Four claws hold the outlet stub of a vacuum pump on its base; that makes 1,600 a year. Each must press the stub's foot down with at least 1.5 kN, to keep an O-ring closed while the backing line tugs at the pipe.

Take the flat on the base and the port's axis as datum. The foot is 55 mm across and 5 mm thick, and the pipe above it is 43 mm across. The base has M6 threads at 36 mm radius, at 33°, 147°, 213° and 327° from the horizontal. A screw tightened to 6 N m pulls with about 5 kN.

The flat ends 41.7 mm to either side of the axis and 32 mm above it, where the casing juts out. The claws must stay within it. The stub is fitted first, and the claws come in from the side. They stand in clean-room air and are wiped with alcohol.

The claw is a lever: the screw pulls in the middle, a toe presses on the foot and a heel stands on the base. I mill it from 304 bar, 14 mm wide and 11 high, which needs no coating in a clean room.

Between toe and heel the underside is relieved by 0.8 mm. If it lay flat on the base there, the screw would press on the base and not on the foot.

The heel is 3 mm long, with its middle 5.5 mm from the screw. The toe bears about 10.9 mm away on the other side. It therefore gets 5 × 5.5 / 16.4 = 1.7 kN. It reaches in to 23 mm radius, 1.5 mm short of the pipe.

The weakest section is at the 6.6 mm screw hole, where 7.4 × 10.2 mm of steel remains. It bends with 1,680 × 10.9 / 128 = 143 MPa, below the 205 MPa at which annealed 304 yields.

At 20 mm long, the claw stays on the flat at all four angles.

CAD program (build123d, mm):

```python
"""Claw. It stands on heel and toe only, so that its screw presses the stub down.

The origin is where the screw's axis meets the flat on the base; +Z points away from the flat, and the port's axis lies 36 mm toward -X.
"""

from build123d import *

CLEAR = {3: 3.4, 4: 4.5, 5: 5.5, 6: 6.6, 8: 9, 12: 14}
STUB_FOOT_T = 5
CLAW_TOE, CLAW_HEEL, CLAW_STEP, CLAW_W, CLAW_H = 13, 7, 8, 14, 11
HEEL_L, HEEL_H = 3, 0.8

with BuildPart() as claw:
    with BuildSketch(Plane.XZ):
        Polygon((-CLAW_STEP, HEEL_H), (CLAW_HEEL - HEEL_L, HEEL_H), (CLAW_HEEL - HEEL_L, 0), (CLAW_HEEL, 0), (CLAW_HEEL, CLAW_H),
                (-CLAW_TOE, CLAW_H), (-CLAW_TOE, STUB_FOOT_T), (-CLAW_STEP, STUB_FOOT_T), align=None)
    extrude(amount=CLAW_W / 2, both=True)
    Hole(CLEAR[6] / 2)

result = claw.part
```
